The outermost layer of a toy mammoth's front leg is needed, two per toy, 40,000 a year. It is what the buyer sees, and it carries the outer ends of the shin's cross pieces.

Datum: the leg's swing axis, 70 mm above the sole; y runs backward from it. A yoke's flat head, 10 mm tall and 3 mm thick, passes through this layer at the axis and stands about 1.4 mm out. The leg rocks ±11° about the axis, with about 0.5 mm of play, and stays square to the yoke.

In the shin, a pivot pin 9 × 3 mm passes at y = −10.5, and a pair of locking keys, together 13 × 3 mm, at y = 0. Both stand upright and are centred 27.5 mm above the sole; both must be tight without glue. A leg may see 30 N, shared with the inner layer. The foot rocks on a hard floor.

The yoke's head sets the window. Rocking by 11° takes its half-width from 1.5 to 2.4 mm, and play adds 0.5 mm. A window 8 mm wide leaves about 1 mm more at each side. It is 21 mm tall with round ends.

The plate is 3 mm plywood, routed, 102 mm tall and 33 mm across the foot. The shin has two upright slots 2.9 mm wide. The one for the pin has round ends, into which the pin's corners bite. The one for the keys is 12.9 mm long and square, with relieved corners. 

The sole curves up toward both ends, so the foot rolls as the leg swings. An arch 8.5 mm wide and almost 4 mm high interrupts it.

CAD program (CadQuery, mm):

```python
"""Front outer plate, drawn flat: x runs backward, as the brief's y does, and y is the height above the sole. The swing axis is at (0, 70)."""

import math

import cadquery as cq

PLY = 3
TIGHT = 0.1  # slots and mortises are this much under the thickness that the sheet is sanded to
SLOT = PLY - TIGHT
RELIEF_R = 0.8  # a 1.5 cutter clears each square inside corner
UP = 90
FRONT_AXIS_Z = 70
SOLE = 0.15  # the leg leans 4.5 degrees, foot outward, which lowers the inner layer's edge by this
FRONT_PAWL_AT = (-10.5, 27.5)
PAWL_PIN = 9
SHIN_BEHIND = 10.5
SHIN_SLOT = 13

FRONT_LEG = ([(-22.5, 12), (-21, 18), (-20.5, 30), (-20.5, 45), (-19.5, 58), (-17, 68), (-15.7, 78), (-15.5, 88), (-14, 96), (-9, 100.6), (-1, 102), (7, 99.5), (13.5, 91), (15, 81), (14, 70), (10.5, 58), (7.4, 47), (7.2, 37), (9, 25), (10.5, 13), (10.2, 5), (7.5, 1.6)],
             [(7.5, 1.6), (3.5, 0.5), (-0.5, SOLE)], [(-1.5, SOLE), (-5.7, 3.9), (-10, 0.8)], [(-11, 0.9), (-14.5, 2.3), (-17, 6.5), (-19.7, 10), (-22.5, 12)])

shin_length = SHIN_SLOT - TIGHT
relief_inset = (RELIEF_R - 0.03) / math.sqrt(2)

leg = (
    cq.Workplane("XY")
    .moveTo(*FRONT_LEG[0][0])
    .spline(FRONT_LEG[0][1:], includeCurrent=True)
    .spline(FRONT_LEG[1][1:], includeCurrent=True)
    .lineTo(*FRONT_LEG[2][0])
    .spline(FRONT_LEG[2][1:], includeCurrent=True)
    .lineTo(*FRONT_LEG[3][0])
    .spline(FRONT_LEG[3][1:], includeCurrent=True)
    .close()
    .extrude(PLY / 2, both=True)
)

# Slot at the swing axis
leg = leg.pushPoints([(0, FRONT_AXIS_Z + 0.7)]).slot2D(21, 8, UP).cutThruAll()

# Tight hole with round ends, into which the corners of the pawl pin's tab bite
leg = leg.pushPoints([FRONT_PAWL_AT]).slot2D(PAWL_PIN - 0.7 + SLOT, SLOT, UP).cutThruAll()

# Tight shin slot, with each square inside corner cleared out, so that the piece that meets it can seat
leg = (
    leg.center(FRONT_PAWL_AT[0] + SHIN_BEHIND, FRONT_PAWL_AT[1])
    .rect(SLOT, shin_length)
    .cutThruAll()
    .rarray(SLOT - 2 * relief_inset, shin_length - 2 * relief_inset, 2, 2)
    .circle(RELIEF_R)
    .cutThruAll()
)

result = leg
```
